- Covers the tail of a motor under a drone's arm, and comes off with a screwdriver to change it.
- Datum: rotor axis and the flat seat on the arm's underside; x outward, depths downward.
- Seat outline: an egg, radius 11 about x −25 and radius 13.5 about x −2.
- Two spigots on the seat, 3.8 mm across and 1.2 deep, at x −31 and 7.4, cored for 2 × 8 mm tapping screws.
- Motor: centred at x −15.46, 20.4 mm long in x and 15.4 wide. Its end boss reaches 11.8 mm deep and its solder tags 12.2.
- A plug, 7 × 3.6 mm, hangs 4 mm deep at (0.3, 7.5), with loose leads to the tags.
- The foot of the drone's leg lies under the spigot at x −31, its top 112 mm below the seat.
- The motor gives off about 5 W, so air must pass.
- Landings in grass; 160,000 a year.

This is a small tub in ABS, 14 mm deep with a 1.2 mm wall. Its floor lies 12.8 mm below the seat, 0.6 mm under the motor's tags. The rim follows the seat's egg, and the sides taper by 8°, which leaves the mould easily and looks lighter from below.

Air passes through three openings of 5.5 × 10 mm in the floor, under the motor and leads, and three slanted slots 3 mm wide in each flank. The floor openings draw with the mould; the flanks need two slides, which I accept for the cooling.

Shallow sockets take the two spigots, so the cover finds its place before the screws go in. The screws sit in recesses at the two ends, with their heads only 2.6 mm below the seat. An 8 mm screw therefore reaches well into the arm, and the driver comes straight from below. With the leg on, the foot lies under the inner screw, so the driver must be under about 100 mm long.

The model, in CadQuery:

```python
"""Pod cover. The origin is on the rotor's axis, 12.5 above the seat; x runs outward and z up."""

import math
import cadquery as cq

THIN = 1.2  # wall of the small mouldings
DRAFT = 1
CLEAR = 0.2  # between mouldings that slip together
PASS_D = 2.3
WELL_D = 4.4
WELL_FLOOR = 1.4
SPIGOT_D, SPIGOT_H = 3.8, 1.2
CUP_TOP_Z, CUP_BOTTOM_Z, CUP_TAPER, CUP_EDGE_R = -12.5, -26.5, 8, 2
CUP_ENDS = [(-25, 11), (-2, 13.5)]  # centre x, radius
CUP_SCREWS = (-31, 7.4)
CUP_SEAT_Z = CUP_TOP_Z - SPIGOT_H - WELL_FLOOR
CUP_VENTS = [(-18, -19, 10), (-11.5, -19.5, 8.8), (-5, -20, 7.6)]  # x, z, length
CUP_VENT_W, CUP_VENT_SLANT = 3, 18
CUP_FLOOR_VENTS, CUP_FLOOR_VENT = (-21, -13, -5), (5.5, 10)


def slope(degrees):
    return math.tan(math.radians(degrees))


def pin(x, y, d, z0, z1):
    """A plain round hole or peg between two heights."""
    return cq.Workplane("XY", origin=(x, y, z0)).circle(d / 2).extrude(z1 - z0)


def rounded_rect(w, l, r):
    return cq.Sketch().rect(w, l).vertices().fillet(r)


def pad(x, y, w, l, root, tip, r, draft=DRAFT):
    """A rib, pocket or slot, w by l at its tip and wider towards its root."""
    grow = abs(tip - root) * slope(draft)
    return (
        cq.Workplane("XY", origin=(x, y, root))
        .placeSketch(
            rounded_rect(w + 2 * grow, l + 2 * grow, r + grow),
            rounded_rect(w, l, r).moved(cq.Location(cq.Vector(0, 0, tip - root))),
        )
        .loft(ruled=True)
    )


def cup_body(top, bottom, wall=0.0):
    """The egg-shaped taper of the cover, or of the room inside its wall."""
    (x0, r0), (x1, r1) = CUP_ENDS
    turn = math.asin((r1 - r0) / (x1 - x0))
    outlines = []
    for z in (top, bottom):
        grow = (z - CUP_TOP_Z) * slope(CUP_TAPER) - wall
        a, b = [(x - (r + grow) * math.sin(turn), (r + grow) * math.cos(turn)) for x, r in CUP_ENDS]
        outlines.append(
            cq.Workplane("XY", origin=(0, 0, z))
            .moveTo(*a)
            .lineTo(*b)
            .threePointArc((x1 + r1 + grow, 0), (b[0], -b[1]))
            .lineTo(a[0], -a[1])
            .threePointArc((x0 - r0 - grow, 0), a)
            .close()
            .val()
        )
    return cq.Workplane(obj=cq.Solid.makeLoft(outlines, True))


def rounded_cup(wall):
    return cup_body(CUP_TOP_Z, CUP_BOTTOM_Z + wall, wall).faces("<Z").edges().fillet(CUP_EDGE_R - wall)


def cup_scallops(grow):
    """The recesses at both ends of a pod cover, in which its screws sit."""
    reach, top = 8, CUP_TOP_Z + grow if grow else CUP_SEAT_Z
    return [pad(x + math.copysign(reach / 2, x), 0, reach + WELL_D + 2 * grow, WELL_D + 2 * grow, CUP_BOTTOM_Z - 1, top, r=WELL_D / 2 + grow - 0.1)
            for x in CUP_SCREWS]


def cup_room():
    room = rounded_cup(THIN)
    for scallop in cup_scallops(1):
        room = room.cut(scallop)
    for x in CUP_SCREWS:
        room = room.union(pin(x, 0, SPIGOT_D + CLEAR, CUP_TOP_Z - SPIGOT_H, CUP_TOP_Z))  # for the arm's spigots
    return room


def cup_openings():
    below = CUP_BOTTOM_Z - 1
    return [*cup_scallops(0), *(pin(x, 0, PASS_D, below, CUP_TOP_Z) for x in CUP_SCREWS),
            *(pad(x, 0, *CUP_FLOOR_VENT, below, CUP_BOTTOM_Z + 2, r=1) for x in CUP_FLOOR_VENTS)]


def cup_vents():
    """Three slanted slots through both flanks."""
    return [
        cq.Workplane("XZ", origin=(x, 0, z))
        .transformed(rotate=(0, 0, CUP_VENT_SLANT))
        .placeSketch(rounded_rect(CUP_VENT_W, length, 1))
        .extrude(2 * CUP_ENDS[1][1], both=True)
        for x, z, length in CUP_VENTS
    ]


cover = rounded_cup(0).cut(cup_room())
for opening in cup_openings() + cup_vents():
    cover = cover.cut(opening)

result = cover
```
